- This piece carries the ten magnets of a small servo rotor, closes their magnetic circuit and passes their torque to the shaft.
- Datum: the shaft collar's rear face, against which it stops.
- Shaft: 10.02 mm diameter. A key 3 mm wide stands 1.2 mm above it, from 10 to 18 mm behind the datum, and runs on into a brake hub that begins at 18 mm.
- Magnets: arcs of 28° at 36° pitch, inside radius 14.3 mm, 2.5 mm thick, 18 mm long. They are glued and then banded at 16.8 mm radius.
- The magnets must sit at even pitch without a fixture.
- Peak torque 0.95 N m, speed up to 5,000 rpm, up to 110 °C.
- Quantity: 6,000 a year.

A keyed steel core with ten locating features would need much milling. Pressed from iron powder and sintered, it gets its ribs and keyway from the die, since the section is the same along its whole 18 mm.

The outside is 28.6 mm, to suit the magnets. Ten ribs, 1.9 mm wide, fill the 2.0 mm gaps between them and set their pitch. They rise only 0.8 mm of the magnets' 2.5 mm, which limits the flux that leaks across and leaves the band free.

The bore is sized to 10 mm after sintering, for a 0.02 mm press fit, and has a 0.5 mm lead-in. The keyway is 3.1 mm wide and clears the key's top by 0.2 mm. At peak torque the key's side sees about 22 MPa. At least 7.7 mm of steel remains under the magnets, at the keyway's corners, ample for their flux.

The part in CadQuery (millimetres):

```python
"""Rotor yoke."""

import cadquery as cq

BAND_L = 8
SHEET = 0.5
FRONT_SHEETS = 16
REAR_SHEETS = 4
BAND_SHEETS = round(BAND_L / SHEET)  # the yoke is as long as the stator's stack of sheets
CORE_L = (FRONT_SHEETS + BAND_SHEETS + REAR_SHEETS) * SHEET
POLES = 10
YOKE_D = 28.6
YOKE_RIB_W, YOKE_RIB_H = 1.9, 0.8
SEAT_D = 10
KEY_W = 3
KEY_RISE = 1.4
KEY_PLAY = 0.1
BORE_LEAD = 0.5


def keyed_bore(diameter):
    key = (
        cq.Workplane("XY")
        .box(KEY_W + KEY_PLAY, SEAT_D / 2 + KEY_RISE, CORE_L, centered=(True, False, False))
        .edges("|Z")
        .fillet(0.2)
    )
    return cq.Workplane("XY").circle(diameter / 2).extrude(CORE_L).union(key)


def yoke_body():
    """A disc with a rib between each two magnets."""
    ribs = (
        cq.Workplane("XY")
        .polarArray(YOKE_D / 2, 180 / POLES, 360, POLES)
        .rect(2 * YOKE_RIB_H, YOKE_RIB_W)
        .extrude(CORE_L)
        .edges("|Z")
        .fillet(0.3)
    )
    return cq.Workplane("XY").circle(YOKE_D / 2).extrude(CORE_L).union(ribs)


bore = SEAT_D

lead = cq.Workplane(obj=cq.Solid.makeCone(SEAT_D / 2 + BORE_LEAD, SEAT_D / 2, BORE_LEAD))

result = yoke_body().cut(keyed_bore(bore)).cut(lead)
```
